For 150 robots a year we need a coloured band round the head that hides the seam between head and lid. The head is 59 x 55 mm in plan with its corners cut by 2.8 mm. Heights are from its underside: the seam is at 30 mm, and the vertical walls end at 32.2 mm, but at the cut corners at 29.4 mm, above which a facet leans in. In front the band rests on two sensor cans whose tops are at 27 mm, and behind on a ledge at the same height. The lid's sides have four grooves, 8.6 mm long, centred 16 mm in front of and behind the middle, with their upper edges just over 31.2 mm. The lid itself is held in the head by a 0.4 mm snap bead on each side. Children will pull at the band, and it must come off when the lid is opened.

A closed loop pushed down over the head needs no joint. It is 5.6 mm high, from 27 to 32.6 mm, so it covers the seam with 3 mm below and 2.6 mm above. But at the four cut corners the facet leans away from the band: the gap grows from 0.6 mm at the seam to 2.5 mm at the band's top, and from above the seam shows in it. There the band must be thickened inward to follow the facet with 0.2 mm of play. The wall is 1.6 mm thick with 0.2 mm of play round the head, thin enough to spread by hand. It prints in red PLA as a flat loop, so the layers run round it and spreading doesn't pull them apart.

Four hooks on the left and right sides reach 0.5 mm into the lid's grooves. Each has a ramp below, which rides over the lid, and a square ledge on top, which catches in the lid's groove against an upward pull. This ties the band to the lid, not to the head: a pull that overcomes the lid's beads brings both off together. How hard a pull the beads stand isn't known: it must be tried on a printed head, and if a child can bring both off, the beads must be made deeper. To take the band off, its sides are spread until the hooks are free. The lower inner edge has a 0.4 mm chamfer to start it over the head.

CAD program (CadQuery, mm):

```python
"""Headband. Origin in the middle of its underside, which sits 27 mm above the head's underside."""

from itertools import product as combinations
from math import sqrt
import cadquery as cq

SLIP = 0.2
RUN = 0.3
LEAD_IN = 0.4
TORSO_D = 55
HEAD_W, HEAD_H, HEAD_EDGE, HEAD_CORNER = 59, 35, 2.8, 8.4
HEAD = (HEAD_W, TORSO_D, HEAD_H, HEAD_EDGE, HEAD_CORNER)
LID_Z = 30
BAND_Z, BAND_H, BAND_T = 27, 5.6, 1.8
HOOK = 0.5
HOOK_L = 8
HOOK_Y = 16
HOOK_Z = LID_Z + 1.2
SIDES = (1, -1)


def octagon(width, height, corner):
    return cq.Sketch().rect(width, height).vertices().chamfer(corner).reset()


def waist(shell, inset):
    """A shell's plan, less inset all round."""
    width, depth, _, edge, _ = shell
    return octagon(width - 2 * inset, depth - 2 * inset, edge - inset * (2 - sqrt(2)))


def hook(x, y, z, way, proud):
    """A snap hook, centred on y, that reaches along way through the mating face at x: a ramp below, and a square ledge on top at z."""
    return (
        cq.Workplane("XZ", origin=(0, y, 0))
        .polyline([
            (x - way * SLIP, z),
            (x + way * proud, z),
            (x + way * proud, z - RUN),
            (x - way * SLIP, z - RUN - proud - SLIP),
        ])
        .close()
        .extrude(HOOK_L / 2, both=True)
    )


inner_x, inner_y = HEAD_W / 2 + 2 * SLIP, TORSO_D / 2 + 2 * SLIP
band = (
    cq.Workplane("XY")
    .placeSketch(waist(HEAD, -BAND_T))
    .extrude(BAND_H)
    .cut(cq.Workplane("XY").placeSketch(waist(HEAD, -SLIP)).extrude(BAND_H))
    .faces("<Z")
    .edges(cq.selectors.BoxSelector((-inner_x, -inner_y, -1), (inner_x, inner_y, 1), boundingbox=True))
    .chamfer(LEAD_IN)
)
# Four hooks near the corners snap into the lid; the band comes off when its sides are spread
for side, y in combinations(SIDES, (-HOOK_Y, HOOK_Y)):
    band = band.union(hook(side * HEAD_W / 2, y, HOOK_Z - BAND_Z, -side, HOOK))

result = band
```
